The lift screw and guide of our slide stainer stand in a column right behind open tanks of xylene and dye. Shield the column's front from splashes, as far as the arm's carrier bar allows, which moves up and down through it.

Datum: front and bottom edges of the column's two side plates, on the centre line; y runs backwards.

- The plates' outer faces are at x = ±45. Each has M3 threads at y = 8, z = 47 and 228.
- The bar is 14 mm wide. Over its full stroke it fills every height from z = 0 to 233.
- The arm outside ends at y = −5.
- A rear shell, 92 mm wide, begins at y = 21.3, and a cap at z = 241.3.
- A fixed cover passes at z = −3.

The opening should not catch the eye. We need 200 a year.

Sheet folded to a channel covers the front and wraps both side plates. It is 1 mm 304, because paint on a slot's edge would chip and solvents would creep under it. The steel is blackened, so the dark slot doesn't show.

Outside it is 92 mm wide, to fit over the plates and line up with the rear shell. The front stands at y = −3, 2 mm behind the arm's end. The sides run back to y = 21 and leave a 0.3 mm seam. Four 3.4 mm holes in the sides take the screws, so none shows from the front.

The slot is 17 mm wide, 1.5 mm clear of the bar on each side. It ends at z = 234, 1 mm above the bar's highest point. The bar goes down to the bottom edge, so the slot is open there, and a strip 7 mm high joins the two halves at the top.

The part in build123d (millimetres):

```python
"""Column face.

The brief's datum lies at y = 289, z = 250 here; x and all directions are the same.
"""

from itertools import pairwise
from build123d import *

UP = (0, 0, 1)
RIGHT = (1, 0, 0)
FRONT = (0, -1, 0)
BACK = (0, 1, 0)
SIDES = (-1, 1)
CUT = Mode.SUBTRACT
CLEAR = {3: 3.4, 4: 4.5, 5: 5.5, 6: 6.6}  # ISO 273 clearance holes
THIN = 1
COLUMN_W, COLUMN_Y, COLUMN_Z, COLUMN_SEAM, SLOT_W, SLOT_TOP = 92, (286, 348), (250, 491), 310, 17, 484


def spot(x, y, z, way):
    """A place whose z axis looks along way: for a screw, the way its head looks."""
    return Plane((x, y, z), x_dir=BACK if way[0] else RIGHT, z_dir=way).location


FACE_SCREWS = [spot(s * COLUMN_W / 2, 297, z, (s, 0, 0)) for s in SIDES for z in (297, 478)]


def about(size, middle=0):
    return middle - size / 2, middle + size / 2


def bore(spots, d, deep, mode=CUT):
    """Holes (or pegs) that run in from each spot."""
    with Locations(*spots):
        Cylinder(d / 2, deep, align=(Align.CENTER, Align.CENTER, Align.MAX), mode=mode)


def outline(plane, corners, radii=()):
    """A polygon; radii pairs a corner's number with its rounding."""
    with BuildSketch(plane) as sketch:
        Polygon(*corners, align=None)
        for k, r in radii:
            fillet(sketch.vertices().sort_by_distance(corners[k])[0], r)
    return sketch.sketch


def rounded(place, w, h, r):
    with BuildSketch(Plane(place)) as sketch:
        RectangleRounded(w, h, r)
    return sketch.sketch


def window(place, w, h, r, deep):
    extrude(rounded(place, w, h, r), -deep, mode=CUT)


def folded(plane, line, t, r=None):
    """The section of a folded sheet that lies to the left of the line."""
    line, r = [Vector(p) for p in line], r or t
    ways = [(b - a).normalized() for a, b in pairwise(line)]
    lefts = [Vector(-w.Y, w.X) for w in ways]
    back = [p + (m + n) * (t / (1 + m.dot(n))) for p, m, n in zip(line, [lefts[0], *lefts], [*lefts, lefts[-1]])]
    radii = []
    for k, (a, b) in enumerate(pairwise(ways), 1):
        outer = a.cross(b).Z > 0
        radii += [(k, r + t * outer), (-k - 1, r + t * (not outer))]
    return outline(plane, line + back[::-1], radii)


def fold_along_z(line, t, zs):
    extrude(folded(Plane.XY.offset(zs[0]), line, t), zs[1] - zs[0], UP)


a, b = about(COLUMN_W)
with BuildPart() as part:
    fold_along_z([(a, COLUMN_SEAM), (a, COLUMN_Y[0]), (b, COLUMN_Y[0]), (b, COLUMN_SEAM)], THIN, COLUMN_Z)
    window(spot(0, COLUMN_Y[0], COLUMN_Z[0], FRONT), SLOT_W, 2 * (SLOT_TOP - COLUMN_Z[0]), 2, THIN)
    bore(FACE_SCREWS, CLEAR[3], THIN)

result = part.part
```
